Please design the housing of a tee for three 12.0 ± 0.1 mm air tubes, two ports in line and one square to them. All stations run from the point where the axes cross.

Each port holds:
- the tube's end at 10.5 mm, with at least 9 mm of free passage behind it
- a lip seal from 12.8 to 15.6, made for a 16.0 mm bore
- a support ring, 15.9 across up to its shoulder at 17.5, then 18.4
- a toothed washer, 18.36 across, at 20.1
- a brass sleeve, 18.44 across from 20.55, widening at 45° to 19.1 at 21.9, straight to 22.9, then a 22° cone to 16.6 at 26.0

The sleeve stays in for good. It is pushed outward with 516 N in service and 1,206 N at 60 bar proof. A 19 mm collar comes in to 26.8.

Air, -20 to +80 °C, wiped with ethanol. At most 25 mm thick and 80 g. 100,000 a year.

A tee milled from a block would turn most of its brass into chips, so this one is hot forged in CW617N, then turned and nickel-plated. The dies part in the plane of the three axes, and the shoulders are rounded for them.

The bores only widen toward the mouth, so one set-up cuts each port. A 12.2 mm bore guides the tube to a shoulder around the 10 mm passage. Then come 16.0 mm for the seal and 18.5 mm to centre ring, washer and sleeve. Lead-ins of 30° help the tube and seal enter. A 45° step takes the sleeve's flange.

The mouth is turned to 19.2 mm and crimped on to the sleeve's cone, down to 18.1 mm at its edge. An outside bevel thins the lip to 0.7–0.9 mm so that it can bend.

Sockets are 21.5 mm across, which leaves 2.75 mm of wall around most of the seal's bore. The necks drop to 17.5 mm; kept straight, the run alone would gain about 20 g and break the mass limit.

The model, in FreeCAD:

```python
"""Body. The forging, with stepped bores and a bevelled mouth at each port, and the passages that join them."""

import FreeCAD as App
import Part
from FreeCAD import Vector
from math import radians, sin, sqrt, tan


def slope(angle):
    return tan(radians(angle))


def cone_at(d):
    """The station at which the sleeve's cone has this diameter."""
    return RIM_AT - (d - RIM_TOP_D) / 2 / slope(CONE_ANGLE)


def cone_r(station):
    """The radius of the sleeve's cone at this station."""
    return RIM_TOP_D / 2 + (RIM_AT - station) * slope(CONE_ANGLE)


TUBE_D = 12.0  # push-in port to ISO 14743
GUIDE_D = TUBE_D + 0.2
REACH = 30.5  # centre of the tee to a collar's face
PORTS = {port: App.Placement(Vector(), App.Rotation(Vector(1, 0, 0), 90) * App.Rotation(Vector(0, 1, 0), angle))
         for port, angle in (("left", -90), ("branch", 0), ("right", 90))}  # Z points out
HUB_D, HUB_H, HUB_EDGE_R = 18.0, 15.6, 3.0  # the underside mirrors the top
NECK_D, NECK_AT, NECK_EDGE_R = 17.5, 5.6, 2.0
SOCKET_D, SOCKET_AT, SOCKET_EDGE_R = 21.5, 13.2, 2.0
STEP_ANGLE, STEP_ROOT_R, BLEND_R = 50, 1.5, 1.0
TRIM_FLAT = 0.1  # flats along the parting, where the flash is trimmed
MOUTH_D, MOUTH_AT, LIP_CHAMFER = 18.9, 24.4, 0.3
BEVEL_L, BEVEL_ANGLE = 2.0, 30
LANDING_D, LANDING_AT = 19.2, 21.6  # the sleeve's flange lands on this 45 degree step
SEAT_D, SEAT_AT = 18.5, 17.5  # centres washer and sleeve; the support ring lies on its floor
GLAND_D, GLAND_AT = 16.0, 12.5  # seat of the seal
DEPTH = 20.0  # of the tube, from the collar's face to its stop
STOP_AT = REACH - DEPTH
PASSAGE_D = 10.0
LEAD_IN, LEAD_ANGLE = 0.3, 30  # for seal and tube
LEAD = LEAD_IN * slope(LEAD_ANGLE)
BORES = [(GUIDE_D, STOP_AT, GLAND_AT), (GLAND_D, GLAND_AT, SEAT_AT)]
BORE_WALL = [*(p for d, floor, top in BORES for p in ((d / 2, floor), (d / 2, top - LEAD_IN), (d / 2 + LEAD, top))),
             (SEAT_D / 2, SEAT_AT), (SEAT_D / 2, LANDING_AT), (LANDING_D / 2, LANDING_AT + (LANDING_D - SEAT_D) / 2)]
RIM_TOP_D, RIM_AT, CONE_ANGLE = 16.6, 26.0, 22


def corner(before, at, after, radius):
    """The arc that rounds the corner of a half section at this point, between its two neighbours."""
    u, v = (before - at).normalize(), (after - at).normalize()
    half = u.getAngle(v) / 2
    middle = at + (u + v).normalize() * (radius / sin(half) - radius)
    return Part.Arc(at + u * (radius / tan(half)), middle, at + v * (radius / tan(half)))


def revolved(curves):
    """The solid of revolution about Z of a half section with this outline."""
    face = Part.Face(Part.Wire([c.toShape() for c in curves]))
    return face.revolve(Vector(), Vector(0, 0, 1), 360)


def make_forging(stock=0.0, crown=0.0):
    """The solid tee, run along X and branch toward -Y; stock and crown stand on its three ends."""
    neck, socket, end = NECK_D / 2, SOCKET_D / 2, MOUTH_AT + stock
    root = SOCKET_AT - (socket - neck) / slope(STEP_ANGLE)
    points = [Vector(r, 0, z) for r, z in (
        (0, 0), (neck - NECK_AT * slope(STEP_ANGLE), 0), (neck, NECK_AT), (neck, root),
        (socket, SOCKET_AT), (socket, end), (0, end + crown))]
    half = [Part.LineSegment(points[0], points[1])]
    start = points[1]
    for i, radius in ((2, NECK_EDGE_R), (3, STEP_ROOT_R), (4, SOCKET_EDGE_R)):
        arc = corner(points[i - 1], points[i], points[i + 1], radius)
        half += [Part.LineSegment(start, arc.StartPoint), arc]
        start = arc.EndPoint
    half += [Part.LineSegment(start, points[5]), Part.LineSegment(points[5], points[6]),
             Part.LineSegment(points[6], points[0])]
    arm = revolved(half)

    # hub: a ball with two flats
    ball, flat = HUB_D / 2, HUB_H / 2
    centre = Vector(sqrt((ball - HUB_EDGE_R)**2 - (flat - HUB_EDGE_R)**2), 0, flat - HUB_EDGE_R)
    on_flat = centre + Vector(0, 0, HUB_EDGE_R)
    on_ball = centre * (ball / (ball - HUB_EDGE_R))
    middle = centre + (on_flat + on_ball - centre * 2).normalize() * HUB_EDGE_R
    low_flat, low_middle, low_ball = [Vector(p.x, 0, -p.z) for p in (on_flat, middle, on_ball)]
    hub = revolved([
        Part.LineSegment(Vector(0, 0, -flat), low_flat),
        Part.Arc(low_flat, low_middle, low_ball),
        Part.Arc(low_ball, Vector(ball, 0, 0), on_ball),
        Part.Arc(on_ball, middle, on_flat),
        Part.LineSegment(on_flat, Vector(0, 0, flat)),
        Part.LineSegment(Vector(0, 0, flat), Vector(0, 0, -flat)),
    ])

    forging = hub.multiFuse([arm.transformed(p.toMatrix()) for p in PORTS.values()]).removeSplitter()
    forging = forging.makeFillet(BLEND_R, [e for e in forging.Edges if type(e.Curve) not in (Part.Line, Part.Circle)])

    width = SOCKET_D - 2 * TRIM_FLAT
    # outline of the trimming die
    die = Part.makeBox(2 * REACH, width, 2 * SOCKET_D, Vector(-REACH, -width / 2, -SOCKET_D))
    die = die.fuse(Part.makeBox(width, REACH, 2 * SOCKET_D, Vector(-width / 2, -REACH, -SOCKET_D))).removeSplitter()
    return forging.common(die)


def mouth(crimped):
    """Half section of a mouth, from its bore round to the foot of its bevel. It is turned open, and crimped on the sleeve."""
    root, edge, lip = cone_at(LANDING_D), MOUTH_AT - LIP_CHAMFER, MOUTH_D / 2 + LIP_CHAMFER
    stations = (edge, edge - BEVEL_L) if crimped else (edge, root, edge - BEVEL_L)
    bevel = [(lip + (edge - z) * slope(BEVEL_ANGLE), z) for z in stations]
    points = [(LANDING_D / 2, root), (cone_r(edge), edge), (cone_r(edge), MOUTH_AT), (MOUTH_D / 2, MOUTH_AT), *bevel]
    return points if crimped else [(sqrt(r**2 + cone_r(root)**2 - cone_r(min(max(z, root), edge))**2), z) for r, z in points]


crimped = True

outline = [(0, STOP_AT), *BORE_WALL, *mouth(crimped), (SOCKET_D, REACH), (0, REACH), (0, STOP_AT)]
port = Part.Face(Part.makePolygon([Vector(r, 0, z) for r, z in outline])).revolve(Vector(), Vector(0, 0, 1), 360)

body = make_forging()
body = body.cut([port.transformed(p.toMatrix()) for p in PORTS.values()])
# passage of the run
run = Part.makeCylinder(PASSAGE_D / 2, 2 * REACH, Vector(0, 0, -REACH))
body = body.cut(run.transformed(PORTS["right"].toMatrix()))
# passage of the branch
branch = Part.makeCylinder(PASSAGE_D / 2, REACH)
body = body.cut(branch.transformed(PORTS["branch"].toMatrix()))

result = body
Part.show(result)
```
